A driverless pallet carrier of 830 kg sometimes has to be towed or lifted. Each corner of its frame has one attachment point for that.

Requirements:
- It stands on a vertical steel end plate, 5 mm thick, 110 mm above the floor.
- Behind the end plate a side tube of the frame, 100 mm high, is welded on; its wall starts 8 mm beside the eye.
- A rope or sling up to 20 mm thick passes through it, crosswise to the vehicle.
- A bumper's steel back lies 50 mm in front of the end plate, so nothing may reach that far.
- When lifted on four slings, two may carry everything: 4.1 kN upward each, with the sling leaning up to 30° sideways.
- Towing pulls are much smaller.
- Indoors, painted surroundings. 160 are needed a year.

Lifting decides the size. I cut the eye from 10 mm S235 plate by laser and weld it on edge to the end plate.

It projects 45, which leaves 5 to the bumper's back. The hole is 22 for the 20 mm rope, with its centre 22 from the foot, so 12 mm of steel remains outside it. The foot is 90 long and the eye tapers to 45 at the tip: the long foot spreads the pull over more of the thin end plate.

The sideways part of a leaning sling is the worst case: 4.1 kN x tan 30° = 2.4 kN, at 22 mm from the weld, gives 52 N m. On a section of 90 x 10 that is about 35 MPa. The end plate is only half as thick: if one side of the eye passed on the whole moment, 52 N m on 90 x 5 would be 139 MPa. S235 yields at 235, and the frame's tube close behind takes most of the load, so the plate holds too. The outer corners are rounded by 15. Left sharp from the laser, the rims of the hole could cut a loaded rope or sling, so both are rounded by 4 with a cutter before the eye is welded on. That leaves 8 mm of steel outside the hole at the eye's faces, and a land 2 wide in the middle of its thickness. It does for towing; for lifting, I hang each sling on a 2 t shackle with a 16 mm pin, because a plate of 10 bends a loaded sling 20 thick too sharply even then. The pin presses on the land with 4.1 kN / (16 x 2) = 128 MPa, also below yield. The carrier's lifting instructions must name this shackle. The eye is painted with the frame.

CAD program (OpenSCAD, mm):

```openscad
// Tow eye. It stands on the end plate behind the bumper; the four also take slings, each on a 2 t shackle.
//
// The origin is the middle of its foot, 110 above the floor; y points into the end plate, and z up.

$fn = 96;

TOW_EYE = [45, 90, 10];
TOW_HOLE = 22;
TOW_RIM = 4;  // rounding of the hole's rims, which would cut a loaded rope
corner = 15;
eps = 0.01;

out = TOW_EYE[0];
foot = TOW_EYE[1];
thick = TOW_EYE[2];

function arc(x, y, r, from, to, steps = 24) =
    [for (i = [0:steps]) let (a = from + (to - from) * i / steps) [x + r * cos(a), y + r * sin(a)]];

// The plate's outline, its foot on the y axis
module outline() {
    slope = atan(foot / 4 / out);
    x = corner - out;
    y = foot / 2 + x * tan(slope) - corner / cos(slope);
    polygon(concat(
        [[0, -foot / 2], [0, foot / 2]],
        arc(x, y, corner, 90 + slope, 180),
        arc(x, -y, corner, 180, 270 - slope)
    ));
}

// The hole with its rounded rims, centred on the plate's thickness
module hole() {
    r = TOW_HOLE / 2 + TOW_RIM;
    h = thick / 2;
    rotate_extrude()
        polygon(concat(
            [[0, -h - eps], [r, -h - eps]],
            arc(r, TOW_RIM - h, TOW_RIM, 270, 180),
            arc(r, h - TOW_RIM, TOW_RIM, 180, 90),
            [[r, h + eps], [0, h + eps]]
        ));
}

rotate([90, 0, 90])
    difference() {
        linear_extrude(thick, center = true) outline();
        translate([-TOW_HOLE, 0, 0]) hole();
    }
```
